The lifting deck of a rack carrier rests on a welded frame. This member closes the frame at each end and joins it to two guide rods.

Datum: the member's middle, across the vehicle; the deck plate lies on its top.
- Two longitudinal beams, 40 × 40 tube, butt against its inner side at ±150, level with it above and below.
- Guide rods at ±216. Each is held by an M10 cap screw (head 16) put in from above, whose head bears on an 8 mm steel pad, 34 × 50, welded under the member.
- The bellows' lower flange must pass over the frame: free to ±253 across, and 21.5 outward from the member's axis.
- Load: up to 3.0 kN from the rack, anywhere between the longitudinal beams.
- Painted. 300 a year.

The longitudinal beams settle the section: the same 40 × 40 × 3 mm tube gives flush faces above and below for the deck and the pads, and simple butt welds. It is S235, sawn to length and drilled.

With 3.0 kN in the middle of the 300 mm between the beams, the moment is 3.0 × 300/4 = 225 N m. Over about 4800 mm³ that makes 47 MPa, so a thicker wall would only add mass.

The length is 492 mm. This carries the tube 30 mm past each rod, enough to cover the 50 mm pad, and ends 7 mm inside the bellows' flange.

At each rod a 22 mm hole goes through both walls. The screw's 16 mm head drops through it with room for the key and seats on the solid pad. Tightened on the tube's upper wall instead, the screw would squeeze the tube.

CAD program (CadQuery, mm):

```python
"""Cross beam."""

import cadquery as cq

TUBE = 40
BEAM_WALL = 3
DECK_HOLE = 22
ROD_Y = 216
CROSS_BEAM_L = 2 * ROD_Y + 60


def square_tube(length, wall):
    bore = TUBE - 2 * wall
    outer = cq.Workplane("XY").box(TUBE, length, TUBE).edges("|Y").fillet(1.5 * wall)
    inner = cq.Workplane("XY").box(bore, length, bore).edges("|Y").fillet(0.5 * wall)
    return outer.cut(inner)


def make_cross_beam():
    return (
        square_tube(CROSS_BEAM_L, BEAM_WALL)
        .faces(">Z")
        .workplane(origin=(0, 0, 0))
        .pushPoints([(0, -ROD_Y), (0, ROD_Y)])
        .hole(DECK_HOLE, TUBE)
    )


result = make_cross_beam()
```
